Two AA cells slide into a toy submarine from the stern, and this door follows them in. It carries their rear contact: a bronze plate 0.3 thick and 21.7 x 7, with 3.8 mm holes on the cell axes, two springs and one 1.7 x 4.5 screw in the middle. In mm, x aft from the bow collar and z up from the hull axis: cell axes y ±7.35, z -4; the plate's rear face x 66.3. The springs push aft with up to 6.2 N each, and go slack after 2.3 of travel.

The door closes a tube with a bore of 31.8 and an outside of 35.8, whose rim is at x 72.2. A wall across the tube, x 66.7 to 67.9, is open for the cells (14.9 across on each cell axis, 8.9 high between them) and has two windows, 4.3 wide and 1.8 radially, with their outer edges 14.9 from the axis, at 100° and 280° from starboard. An outer cap bears on the door at x 73.8, with eight ribs that reach in to radius 15.8, and leaves room behind it to x 84 within radius 10. With the cap off, the door must stay on, yet come out by hand. Volume: 100,000 a year.

The door has to be held twice: by the cap in use, and by itself while the cap is off.

For the second case two hooks, 4 mm wide and 1 mm thick, reach through the windows. Their 0.5 mm barbs catch the wall only after the door has risen 2.3 mm. By then the springs are slack, so nothing loads the hooks. They are free for 8.2 mm up to the barb, and a bend of 0.4 mm strains them by 1.5 x 1 x 0.4 / 8.2² = 0.9 %, which ABS takes each time. The hooks also keep the door from turning in the tube.

A 4.2 mm skirt with 0.17 mm of play guides the door in the tube. A hollow oval plug reaches forward to x 66.3, with two pegs that locate plate and springs and a boss for the screw. A fin 14 mm long is the grip.

It is moulded in one straight pull: notches in the rim let the steel reach the backs of the barbs.

The part in build123d (millimetres):

```python
"""Cell door. A disc with a hollow plug, which follows the cells in and carries the contact plate and its springs.

Its skirt guides it, and two long hooks clock it. With the cap off the springs lift it as far as the barbs let it; a pull of some 6 N on the fin, 3 N a hook, takes it out."""

import math
from build123d import *

WALL = 1.2
CORNER_R, ROOT_R = 0.6, 0.4  # inside corners: between walls, and at the roots of ribs and bosses
SHUT_OFF = 3.5  # degrees from the pull, of the edges along which a mould's halves shut on each other
UP = (Align.CENTER, Align.CENTER, Align.MIN)
DOWN = (Align.CENTER, Align.CENTER, Align.MAX)
HOOK_WIDTH, HOOK_THICKNESS = 4, 1  # about halfway along the hooks' taper
SPIGOT_R, SPIGOT_BORE_R = 17, 15.9  # of the tube: its outside ahead of the wider lip at the rim, and its bore
BULKHEAD_X = (62.6, 72.2)
CELL_Y = 7.35
CELL_Z = -4
CELL_LENGTH = 50.3
CELL_X = 9.2  # brings the centre of gravity under the centre of buoyancy
STRIP = 0.3
SPRING_FITTED = 6.5
PLUG_X, PLUG_R, PEG_D = CELL_X + CELL_LENGTH + SPRING_FITTED + STRIP, 4.2, 3.5
BULKHEAD_FACE_X = 67.9
DOOR_X = BULKHEAD_X[1] + 0.4  # the cell springs hold the door this far off the tube's rim, against the cap's ribs
DOOR_SKIRT, DOOR_LIFT, DOOR_GRIP = 4.2, 2.3, (14, 5.2)  # the door rises by its lift until the springs are slack
DOOR_HOOK_R, DOOR_HOOK_ANGLE, DOOR_BARB = 14.8, 100, 0.5
DOOR_CATCH_X = BULKHEAD_FACE_X - WALL - DOOR_LIFT
SMALL_PILOT = 1.35


def outline(points, plane=Plane.XY):
    with BuildSketch(plane) as sketch:
        Polygon(*points, align=None)
    return sketch.sketch


def rounded(points, radii, plane=Plane.XY):
    """An outline whose corners {point: radius} are rounded."""
    with BuildSketch(plane) as sketch:
        Polygon(*points, align=None)
        for corner, radius in radii.items():
            fillet(vertices().sort_by_distance((*corner, 0))[0], radius)
    return sketch.sketch


def plan(x0, x1, half, z, corner=0, y=0, plane=Plane.XY):
    """A rectangle at height z; with corner = half, an oval."""
    with BuildSketch(plane.offset(z)) as sketch:
        with Locations(((x0 + x1) / 2, y)):
            if corner >= half:
                SlotOverall(x1 - x0, 2 * half)
            elif corner:
                RectangleRounded(x1 - x0, 2 * half, corner)
            else:
                Rectangle(x1 - x0, 2 * half)
    return sketch.sketch


def mirrored(profile):
    return [*profile, *((x, -r) for x, r in reversed(profile))]


def lean(height):
    """How far a shut-off steps aside over that height."""
    return height * math.tan(math.radians(SHUT_OFF))


def about_x(angle):
    """A plane through the hull's axis, whose y points outward at that angle from starboard."""
    return Plane(Location((0, 0, 0), (angle, 0, 0)))


def door_flank(x):
    """Half the width of a hook and of its notch: the mould's halves shut on each other along their flanks."""
    return HOOK_WIDTH / 2 + lean(x - BULKHEAD_FACE_X)


def door_notches(front):
    """The mould reaches the barbs through these notches in the door's rim."""
    with BuildPart() as notches:
        for angle in (DOOR_HOOK_ANGLE, DOOR_HOOK_ANGLE + 180):
            across = Plane(origin=(0, 0, 0), x_dir=about_x(angle).y_dir, z_dir=(1, 0, 0))
            loft([plan(DOOR_HOOK_R - less, SPIGOT_R + 1 + lean(x - DOOR_X), door_flank(x), x, plane=across) for less, x in ((0, front), (0.1, DOOR_X + WALL))], ruled=True)
    return notches.part


def plug(at, inset):
    return plan(inset - CELL_Y - PLUG_R, CELL_Y + PLUG_R - inset, PLUG_R - inset, at, PLUG_R, CELL_Z, Plane.YZ)

x, skirt, back, catch = DOOR_X, SPIGOT_BORE_R - 0.17, DOOR_HOOK_R - HOOK_THICKNESS, DOOR_CATCH_X
tip = catch - 2
with BuildPart(mode=Mode.PRIVATE) as hook:
    extrude(outline([(x, back - 0.18), (x, DOOR_HOOK_R - 0.085), (catch + 0.1, DOOR_HOOK_R), (catch + 0.1 - DOOR_BARB, DOOR_HOOK_R + DOOR_BARB), (catch - 0.7, DOOR_HOOK_R + DOOR_BARB),
                     (tip, DOOR_HOOK_R - 0.25), (tip, back + 0.1), (tip + 1, back)]), HOOK_WIDTH, both=True)
    extrude(outline(mirrored([(tip, HOOK_WIDTH / 2 - 0.7), (catch - 0.7, door_flank(catch - 0.7)), (x, door_flank(x))]), Plane.XZ), SPIGOT_R, both=True, mode=Mode.INTERSECT)
with BuildPart() as door:
    inside, outside = (x, skirt - 1.1), (x, skirt)
    revolve(rounded([(x, 0), inside, (x - DOOR_SKIRT, skirt - 1.02), (x - DOOR_SKIRT, skirt - 0.45), (x - DOOR_SKIRT + 0.8, skirt - 0.04), outside, (x, SPIGOT_R - 0.1), (x + WALL, SPIGOT_R - 0.15), (x + WALL, 0)],
                    {inside: CORNER_R, outside: ROOT_R}), Axis.X)
    with Locations(about_x(DOOR_HOOK_ANGLE)), Locations((x, 0, 0)):  # frees the hooks down to their roots
        Box(2 * DOOR_SKIRT, 3 * SPIGOT_R, HOOK_WIDTH + 2.4, align=(Align.MAX, Align.CENTER, Align.CENTER), mode=Mode.SUBTRACT)
    add(door_notches(catch), mode=Mode.SUBTRACT)
    with Locations(about_x(DOOR_HOOK_ANGLE), about_x(DOOR_HOOK_ANGLE + 180)):
        add(hook.part)
    fillet(edges(Select.LAST).filter_by(lambda e: abs(e.center().X - x) < 0.01 and math.hypot(e.center().Y, e.center().Z) < back), CORNER_R)
    length, high = DOOR_GRIP
    loft([plan(less - length / 2, length / 2 - less, 0.6 - less / 10, at, 0.4, 3, Plane.YZ) for less, at in ((0, x + WALL), (1, x + WALL + high))], ruled=True)  # fin
    fillet(edges(Select.LAST).group_by(Axis.X)[0], ROOT_R)
    loft([plug(PLUG_X, 0.1), plug(x, 0)], ruled=True)
    fillet(edges(Select.LAST).group_by(Axis.X)[-1], CORNER_R)
    fillet(edges().filter_by_position(Axis.X, PLUG_X - 0.01, PLUG_X + 0.01), WALL)
    loft([plug(PLUG_X + WALL, 1.2), plug(x + WALL, 1.1)], ruled=True, mode=Mode.SUBTRACT)
    floor, *_, mouth = edges(Select.LAST).group_by(Axis.X)
    fillet(floor, CORNER_R)
    fillet(mouth, WALL)
    with Locations(Plane.YZ.offset(PLUG_X)), Locations((0, CELL_Z)):
        with GridLocations(2 * CELL_Y, 0, 2, 1):  # pegs: they clock the plate and guide the springs
            Cone(PEG_D / 2 - 0.15, PEG_D / 2, 2, align=DOWN)
        Cone(1.85, 1.75, 5.9, align=UP)
        Cone(SMALL_PILOT / 2 + 0.025, SMALL_PILOT / 2 - 0.025, 4.8, align=UP, mode=Mode.SUBTRACT)

result = door.part
```
